Design the piece that grips a busbar from behind and pulls it onto a copper pad. Datum: the screw axis and the pad's contact face.

The bar lies on that face, 5 or 10 thick and 12 to 30 wide, its upper edge 2.5 above the axis. The pad is 15.5 wide. An M10 screw with a 12 mm foot pushes on the pad's back; its nut, 15 x 18 x 6, is to be fixed in your part and drives it. Fully shut, your part rests on a seat 22.5 in front of the face; from there it opens 8.5.

The housing's lane is 21.5 wide, with guide grooves of 3.3 radius centred 8.6 either side and 9 above the axis. Room: 14.5 above the axis, 10 below, 28 behind the face. It must release the bar within 12 mm of lift.

Force is 4.5 kN, at most 6, held for years indoors. 30,000 a year.

The lane leaves 3 mm a side beside the pad, so the steel has to be strong. I blank a U from 2.5 mm C45, bead and bend it in a press, then harden it to 42 HRC after the nut is welded in, blast it clean and coat it with zinc flake. Pickling or electroplating would charge steel this hard with hydrogen, and it could crack under a pull held for years. It is 21 wide outside and 16 inside.

The column above the bar is 11 mm wide. With 2,250 N a leg on the middle tooth, at a lever of 11.25, it carries 502 MPa in bending and 82 in tension. At 6 kN that is about 780, against a yield near 1,200. The throat's corner has a 2.5 radius, relieved above the teeth to clear a square bar; it is still the most stressed spot.

The jaw reaches 7 below the axis, so 9.5 mm of lift frees it. The gap runs from 3 to 11.5. A bead up each leg, 1.1 proud, runs in the guide groove. The bridge has an 11 mm hole for the screw.

The part in CadQuery (millimetres):

```python
"""Clamp. Its jaws reach behind a bar 5 or 10 thick; the screw bears on the back of the pad and draws them in.

The origin is on the screw axis at the bridge's front face, 22.5 in front of the pad's contact face when fully shut.
Z runs to the rear and Y down.
"""

import cadquery as cq

CLAMP_W, CLAMP_H, CLAMP_T = 21, 34.5, 2.5
CLAMP_R, BRIDGE_END, BRIDGE_H, BRIDGE_HOLE = 1.5 * CLAMP_T, 9, 8, 11
CLAMP_BACK, THROAT, CLAMP_TIP, CLAMP_CORNER = -14, -3, 7, 1.25
LEDGE_Z, LEDGE_R, JAW_Z = 12.5, 3, 25.5
THROAT_R, THROAT_RISE = 2.5, 1.2  # the throat's corner is relieved above the teeth, to clear a square bar
TEETH, TOOTH_H = (0.5, 2.5, 4.5), 0.5
BEAD_Y = -9
BEAD_FROM = 9
BEAD_R = 3
BEAD_H = 1.1
BEAD_X = CLAMP_W / 2 + BEAD_H - BEAD_R
SIGNS = (-1, 1)


def hook_outline():
    """A leg's corners (y, z, radius), from the bridge through the throat and the toothed jaw to its back."""
    root, relief, r = JAW_Z + TOOTH_H, JAW_Z + THROAT_RISE, CLAMP_CORNER
    teeth = [(y + dy, z, 0) for y in TEETH
             for dy, z in ((-TOOTH_H, root), (0, JAW_Z), (TOOTH_H, JAW_Z), (2 * TOOTH_H, root))]
    return [(BRIDGE_END, BRIDGE_H, r), (CLAMP_TIP, LEDGE_Z, r), (THROAT, LEDGE_Z, LEDGE_R), (THROAT, relief, THROAT_R),
            (TEETH[0] - TOOTH_H, relief, TOOTH_H), *teeth[1:],
            (CLAMP_TIP, root, r), (CLAMP_TIP, CLAMP_H, r), (CLAMP_BACK, CLAMP_H, r)]


def clamp_form(inset):
    """The solid within the U's outer face (inset 0) or inner face, with a stiffening bead up each leg."""
    tall = CLAMP_H + 10
    form = (
        cq.Workplane("XY", origin=(0, 0, inset))
        .box(CLAMP_W - 2 * inset, 2 * CLAMP_W, tall - inset, centered=(True, True, False))
        .edges("|Y and <Z")
        .fillet(CLAMP_R + CLAMP_T - inset)
    )
    # a round bar with a ball end
    bead = (
        cq.Workplane("YZ")
        .moveTo(0, -BEAD_R)
        .threePointArc((0.6 * BEAD_R, -0.8 * BEAD_R), (BEAD_R, 0))
        .lineTo(BEAD_R, tall - BEAD_FROM)
        .lineTo(0, tall - BEAD_FROM)
        .close()
        .revolve(360, (0, 0), (0, 1))
    )
    for s in SIGNS:
        form = form.union(bead.translate((s * (BEAD_X - inset), BEAD_Y, BEAD_FROM)))
    return form


outside, inside = clamp_form(0), clamp_form(CLAMP_T)

corners = [(CLAMP_BACK, 0), (BRIDGE_END, 0), *[(y, z) for y, z, r in hook_outline()]]
hook = cq.Sketch().polygon([*corners, corners[0]])
for y, z, r in hook_outline():
    if r:
        hook = hook.vertices(cq.selectors.NearestToPointSelector((y, z, 0))).fillet(r).reset()

clamp = (
    outside.cut(inside)
    .intersect(cq.Workplane("YZ").placeSketch(hook).extrude(CLAMP_W, both=True))
    .cut(cq.Workplane("XY").circle(BRIDGE_HOLE / 2).extrude(CLAMP_H))
)

result = clamp
```
